Three expansion-card brackets need a flat face to lie against at the back of a graphics enclosure, with an opening behind each for the card's sockets. This part provides it. Datum: middle of the case's lower rear edge; x right, y forward, z up, in mm.

- It closes a recess in the rear panel, x 13.8 to 81.5, z 15.2 to 128.9. The panel's inner face is at y 2.2, with 2.9 fixing holes at x 9.5 and 85.8, z 34 and 113.7.
- Brackets 18.4 wide, centred at x 30.6, 50.92 and 71.24, bear on it from the front at y 14.2.
- Openings are centred 1 to the left of each bracket, at least 12 wide, from z 25 to 126.
- A power supply's side is at x 3.

The card's weight goes elsewhere; the frame only has to stay flat while brackets are pressed on. Indoor use, 20,000 a year.

The shape is a shallow box: a face, two side walls back to the rear panel, and a 10 mm lip on each for the rivets. The left lip ends 1.8 mm short of the supply.

I use 1.0 mm DC01 steel from a progressive die, carried by its face, with the lips bent before the walls. Powder coat follows. The face is 0.4 mm clear of the recess at top and bottom, so a coated frame still goes in.

The openings are 13 mm wide, which leaves two bars only 7.3 mm wide and over 100 mm long. Each gets a rib 0.6 mm high to keep it straight. The rib is 3.8 mm wide at its root and stays about 1.8 mm clear of the openings, so that forming it doesn't pull their edges. It rises to the rear, away from the brackets. The rivet holes are 2.7 mm against the panel's 2.9.

CAD program (CadQuery, mm):

```python
"""Slot frame."""

import cadquery as cq

SKIN = 1.2
WALL = 1.0
PLAY = 0.2
INSIDE = SKIN + WALL  # inner face of the rear panel
RIVET_HOLE = 2.7
STANDOFF = 20
BOARD_T = 1.6
BOARD_TOP = STANDOFF + BOARD_T
CARD_SEAT, CARD_RISE = 3.4, 104.9  # PCI Express: board to the socket's floor, and from there to the bracket's head
SHELF = BOARD_TOP + CARD_SEAT + CARD_RISE  # the heads lie on this
SLOT_PITCH = 20.32
BAY_X = (13.8, 81.5)
BAY_Z = (15.2, SHELF - WALL)
BAY_DEPTH = 13
BAY_FACE = SKIN + BAY_DEPTH  # the brackets lie against this
OPENINGS = [29.6 + i * SLOT_PITCH for i in range(3)]
OPENING_W, OPENING_Z = 13, (24.5, 126.2)
FRAME_LIP = 10
FRAME_RIVETS = [(x, z) for x in (BAY_X[0] - 4.3, BAY_X[1] + 4.3) for z in (34, 113.7)]
RIBS, RIB = [(x + SLOT_PITCH / 2, 77) for x in OPENINGS[:2]], (93, 2.6, 1.2, 0.6)  # length, width, corner, height


def emboss(body, centre, size, sheet):
    """A bead with walls at 45 degrees that rises from a face; size holds for its flat top."""
    length, width, corner, height = size
    root = cq.Sketch().rect(width + 2 * height, length + 2 * height).vertices().fillet(corner + height)
    bead = cq.Workplane("XZ", origin=centre).placeSketch(root).extrude(height, taper=45)
    return body.union(bead).cut(bead.translate((0, sheet, 0)))


low, high = BAY_Z[0] + 2 * PLAY, BAY_Z[1] - 2 * PLAY
middle = sum(BAY_X) / 2
bend = 2 * WALL  # outer radius
outer, inner = BAY_X[0], BAY_X[0] + WALL  # the two faces of the side wall

# half of the bent section, from the lip to the middle of the web
frame = (
    cq.Workplane("XY", origin=(0, 0, low))
    .moveTo(inner - FRAME_LIP, INSIDE)
    .lineTo(inner - bend, INSIDE)
    .tangentArcPoint((inner, INSIDE + bend), relative=False)
    .lineTo(inner, BAY_FACE - bend)
    .tangentArcPoint((outer + bend, BAY_FACE - WALL), relative=False)
    .lineTo(middle, BAY_FACE - WALL)
    .lineTo(middle, BAY_FACE)
    .lineTo(outer + bend, BAY_FACE)
    .tangentArcPoint((outer, BAY_FACE - bend), relative=False)
    .lineTo(outer, INSIDE + bend)
    .tangentArcPoint((inner - bend, INSIDE + WALL), relative=False)
    .lineTo(inner - FRAME_LIP, INSIDE + WALL)
    .close()
    .extrude(high - low)
)
frame = frame.mirror("YZ", (middle, 0, 0), union=True)
frame = frame.edges("|Y and (<X or >X)").fillet(1.5)

openings = (
    cq.Workplane("XZ", origin=(0, BAY_FACE, 0))
    .pushPoints([(x, sum(OPENING_Z) / 2) for x in OPENINGS])
    .rect(OPENING_W, OPENING_Z[1] - OPENING_Z[0])
    .extrude(WALL)
    .edges("|Y")
    .fillet(0.5)
)
frame = frame.cut(openings)

for x, z in RIBS:
    frame = emboss(frame, (x, BAY_FACE - WALL, z), RIB, WALL)

rivets = (
    cq.Workplane("XZ", origin=(0, INSIDE, 0))
    .pushPoints(FRAME_RIVETS)
    .circle(RIVET_HOLE / 2)
    .extrude(2 * SKIN, both=True)
)
frame = frame.cut(rivets)

result = frame
```
